This arm is the upper contact of a drop-out fuse, 20 A. Locked, it holds the fuse unit closed; unlocked, it sinks and the unit falls open.

Datum: its 5 mm pivot pin; x toward the fuse tube, z up. It turns in a 6.6 mm slot, between two 0.8 mm spring washers that take current.

- Contact leaf: a round dish facing down at x −50.5, z 39.5, tilted 5.5° toward the tube. It is 18 mm wide at the mouth, 13 mm at the top and 2.5 mm deep. It presses with 46 N, and with 65 N down and as much toward −x while a crew pulls the unit open. When the arm sinks, the leaf follows 3.6 mm.
- Lock: a channel 6.6 mm wide, with its roof at z 47.5 and its far wall at x 12. Its blocking face runs from x 3, z 40 to x 5, z 47.5. To unlock, the channel rises 12 mm.
- Stop for the sinking arm: a ledge at z −3.5, x −12 to −43.

It must work after 30 years outdoors. 20,000 a year.

To open, the button must sink more than the leaf's 3.6 mm plus the dish's 2.5 mm. The arm is a bell crank: one end carries the button, the other a finger that the lock blocks. A pad underneath lands on the ledge after 10.5°, when the button has sunk about 10 mm.

I sand cast it in aluminium bronze, with the button in one piece, so no joint lies in the current's path. Button and pivot faces are silvered.

The button is 16.6 mm across, with sloping flanks that follow the dish, and is tilted 5.5° to sit square in it.

The arm is 5 mm thick, which fills the slot between the washers. Its 5.2 mm hole turns freely on the pin. The finger's tip is 6 mm wide and rounded, so it bears cleanly on the leaning face.

Pulling the unit open loads the finger most: 65 × (41 + 50.5) / 43 = 138 N. It widens toward its root, where the stress is 138 × 31 / 64 mm³ = 67 MPa.

CAD program (CadQuery, mm):

```python
"""Contact arm.

x is from the fuse tube's axis; the pivot pin, the brief's datum, is at x -26.5, z 110.
SEAT alone has its x from the insulator's axis, TUBE_X behind the tube's.
"""

import cadquery as cq

DRAFT = 2
HOOD_FALL = 5.5
SEAT = (150, 0, 149.5)
SEAT_D = 13
SEAT_H = 2.5
TUBE_X = 227
ARM_PIVOT = (-26.5, 110)
ARM_HOLE = 5.2
ARM_T = 5
# side outlines: corners (x, z) or (x, z, radius); the post runs down into the arm
ARM = [(-81.5, 147), (-72, 125, 16), (-58, 117, 2), (-56, 111.8, 1), (-49.5, 110.8, 1), (-46, 112, 2), (-24, 102, 6), (-16.5, 116, 12),
       (-16.5, 148.95), (-22.15, 148.95), (-26, 116.5, 5.5), (-36, 118, 14), (-65.5, 131.5, 8), (-72.5, 147)]
POST = [(-22.5, 130), (-16.5, 130), (-16.5, 156, 2.9), (-22.5, 156, 2.9)]


def outline(corners):
    points = [c[:2] for c in corners]
    sketch = cq.Sketch().polygon(points + points[:1])
    for x, y, radius in (c for c in corners if len(c) > 2):
        sketch.reset().vertices(cq.selectors.NearestToPointSelector((x, y, 0))).fillet(radius)
    return sketch.reset()


def spun(corners):
    """A body of revolution about z from corners (r, z)."""
    return cq.Workplane("XZ").placeSketch(outline(corners)).revolve(360, (0, 0, 0), (0, 1, 0))


def side(corners, depth, taper):
    """A side outline (x, z) extruded from the parting y = 0 towards -y, leaning in by taper."""
    return cq.Workplane("XZ").placeSketch(outline(corners)).extrude(depth, taper=taper)


def arm_casting():
    half = side(ARM, ARM_T / 2, DRAFT).union(side(POST, ARM_T / 2, DRAFT))
    arm = half.mirror("XZ", union=True)
    top, r = SEAT_H - 0.02, SEAT_D / 2
    seat = (
        spun([(0, -3.6), (r + 1.8, -3, 1), (r + 1.8, top - 1.9, 1), (r - 0.3, top - 0.2, 1), (0, top)])
        .rotate((0, 0, 0), (0, 1, 0), HOOD_FALL)
        .translate((SEAT[0] - TUBE_X, SEAT[1], SEAT[2]))
    )
    return arm.union(seat)


pivot_hole = (
    cq.Workplane("XZ", origin=(0, ARM_T, 0))
    .moveTo(*ARM_PIVOT)
    .circle(ARM_HOLE / 2)
    .extrude(2 * ARM_T)
)

result = arm_casting().cut(pivot_hole)
```
